Between neighbouring roller discs of a wheel we need a distance piece, two to a wheel. The discs' webs are 3 mm thick and the rows must repeat every 20.5 mm. A hub spigot of 29.96 mm passes through the middle.

All screws stand on a 49 mm circle, 30 degrees apart, in two alternating sets of six. One set is M4 tie screws that run through the whole stack and pull about 2.5 kN each. The other set is M4 screws that come through the first disc from the frame's side, reach 6.5 mm into this part and must hold in it. Both pieces should be alike, so that they cannot be swapped.

The wheel's peak torque of 39 N m passes through the clamped faces. There is free room out to a diameter of 135 mm.

Pitch less web gives the length: 20.5 - 3 = 17.5 mm. The ends must be parallel, or the rows wobble, so the piece is turned and bored, then drilled and tapped on its bolt circle.

Torque goes through by friction. 39 N m at 24.5 mm radius is 1.6 kN. Six tie screws at 2.5 kN with a friction of 0.15 hold 2.25 kN, so no pins are needed.

The outside is 60 mm, which leaves 3.25 mm of metal beyond the 4.5 mm clearance holes. Going further out would add mass and no grip worth having. The 30 mm bore slides on the spigot and centres the piece.

The other six holes are tapped M4, 8 mm deep, from one end. In 6061 the 6.5 mm of screw is 1.6 diameters. Only the inner piece uses these threads; the outer has them too, so that there is one part to make and stock.

CAD program (FreeCAD, mm):

```python
"""Row spacer."""

from math import cos, radians, sin

import FreeCAD as App
import Part
from FreeCAD import Vector


def polar(radius, angle, centre=(0, 0)):
    return centre[0] + radius * cos(radians(angle)), centre[1] + radius * sin(radians(angle))


PITCH = {2.5: 0.45, 3: 0.5, 4: 0.7, 5: 0.8, 8: 1.25, 12: 1.75, 16: 1.5}  # M16 is fine pitch
CLEAR = {3: 3.4, 4: 4.5, 5: 5.5, 8: 9, 12: 13.5}
LEAD_IN = 0.4
ROW_PITCH = 20.5
DISC_THICK = 6
DISC_RECESS = 3
DISC_WEB = DISC_THICK - DISC_RECESS
HUB_FLANGE = 60
HUB_SCREW = 4
HUB_SCREW_COUNT = 6
HUB_CIRCLE = 49
HUB_SPIGOT = 30
ROW_SPACER_LENGTH, ROW_SPACER_THREAD = ROW_PITCH - DISC_WEB, 8


def bore(d, depth, top):
    """A plain hole from the top point, down the z axis."""
    return Part.makeCylinder(d / 2, depth, top - Vector(0, 0, depth))


def drill_depth(d, thread):
    return thread + 2 * PITCH[d]


def tapped(d, thread, top):
    return bore(d, thread, top).fuse(bore(d - PITCH[d], drill_depth(d, thread), top))


INNER_BOLTS = [polar(HUB_CIRCLE / 2, 360 * k / HUB_SCREW_COUNT) for k in range(HUB_SCREW_COUNT)]
OUTER_BOLTS = [polar(HUB_CIRCLE / 2, 360 * (k + 0.5) / HUB_SCREW_COUNT) for k in range(HUB_SCREW_COUNT)]

spacer = Part.makeCylinder(HUB_FLANGE / 2, ROW_SPACER_LENGTH)
spacer = spacer.cut(Part.makeCylinder(HUB_SPIGOT / 2, ROW_SPACER_LENGTH))
spacer = spacer.makeChamfer(LEAD_IN, [e for e in spacer.Edges if isinstance(e.Curve, Part.Circle)])

for x, y in INNER_BOLTS:
    spacer = spacer.cut(tapped(HUB_SCREW, ROW_SPACER_THREAD, Vector(x, y, ROW_SPACER_LENGTH)))
for x, y in OUTER_BOLTS:
    spacer = spacer.cut(bore(CLEAR[HUB_SCREW], ROW_SPACER_LENGTH, Vector(x, y, ROW_SPACER_LENGTH)))

result = spacer.removeSplitter()
Part.show(result)
```
